This part joins a robot's driven wheel to its shaft. Distances are along the axle, outward from the outer face of the outboard wheel bearing.

- Shaft: 20 mm, ending at 33 mm, with a 6 × 6 × 20 mm round-ended key centred at 17 mm and an M8 thread in its end. A washer on that screw must clamp this part against the bearing's inner ring, which is about 28 mm across.
- Bearing housing: does not turn, 58 mm across, and reaches out to 5 mm.
- Wheel: a steel rim disc with its inner face at 14 mm, a 36.2 mm centre hole and four 6.6 mm holes on a 66 mm circle. It must come off from outside.
- Torque: 25 Nm peak, in both directions.
- Wheel load: 460 N, three times that at door sills.
- Forty a year, indoors.

Torque enters through the key and leaves through four rim screws. At 25 Nm the key pushes with 25 / 0.010 = 2,500 N on 14 × 2.5 mm of keyway wall, or 71 MPa, reversing whenever the robot does. C45 bears that with ample margin.

The hub is turned as one stepped body, 34 mm long. A 28 mm nose touches only the bearing's inner ring. It is 6 mm long, so the flange passes the fixed housing with 1 mm to spare.

The 84 mm flange is 8 mm thick and tapped M6 right through. The rim can then be unscrewed from outside without disturbing the bearings. A 36 mm boss centres the rim, so the screws needn't.

The hub ends 1 mm beyond the shaft, which makes the end washer press on the hub and not on the shaft. The keyway is broached through the bore, and the hub is zinc-plated.

The model, in FreeCAD:

```python
"""Wheel hub."""

from math import cos, radians, sin

import FreeCAD as App
import Part
from FreeCAD import Vector


def polar(radius, angle):
    return radius * cos(radians(angle)), radius * sin(radians(angle))


def bolt_circle(diameter, count, first=0):
    return [polar(diameter / 2, first + 360 * k / count) for k in range(count)]


LEAD_IN = 0.5
SHAFT_D = 20
KEY_W = 6
KEYWAY_TO = 12.8
HUB_NOSE, HUB_NOSE_L, HUB_FLANGE, HUB_FLANGE_T, HUB_BOSS, HUB_L = 28, 6, 84, 8, 36, 34
RIM_HOLES = bolt_circle(66, 4)


def turned(outside, inside):
    """A revolved body between two profiles of (diameter, z), both with z rising."""
    points = [Vector(d / 2, 0, z) for d, z in [*outside, *reversed(inside)]]
    half = Part.Face(Part.makePolygon(points + points[:1]))
    return half.revolve(Vector(0, 0, 0), Vector(0, 0, 1), 360)


def plain_bore(diameter, start, end, lead=LEAD_IN):
    return [(diameter + 2 * lead, start), (diameter, start + lead), (diameter, end - lead), (diameter + 2 * lead, end)]


def plain_round(diameter, start, end, lead=LEAD_IN):
    return [(diameter - 2 * lead, start), (diameter, start + lead), (diameter, end - lead), (diameter - 2 * lead, end)]


HUB_FACE = HUB_NOSE_L + HUB_FLANGE_T


def hub_profiles():
    outside = [*plain_round(HUB_NOSE, 0, HUB_L)[:2], (HUB_NOSE, HUB_NOSE_L), *plain_round(HUB_FLANGE, HUB_NOSE_L, HUB_FACE),
               (HUB_BOSS, HUB_FACE), *plain_round(HUB_BOSS, 0, HUB_L, 1)[2:]]
    return outside, plain_bore(SHAFT_D, 0, HUB_L)


hub = turned(*hub_profiles())
hub = hub.cut(Part.makeBox(KEYWAY_TO, KEY_W, HUB_L, Vector(0, -KEY_W / 2, 0)))
for x, y in RIM_HOLES:
    hub = hub.cut(Part.makeCylinder(6 / 2, HUB_FLANGE_T, Vector(x, y, HUB_NOSE_L)))

result = hub
Part.show(result)
```
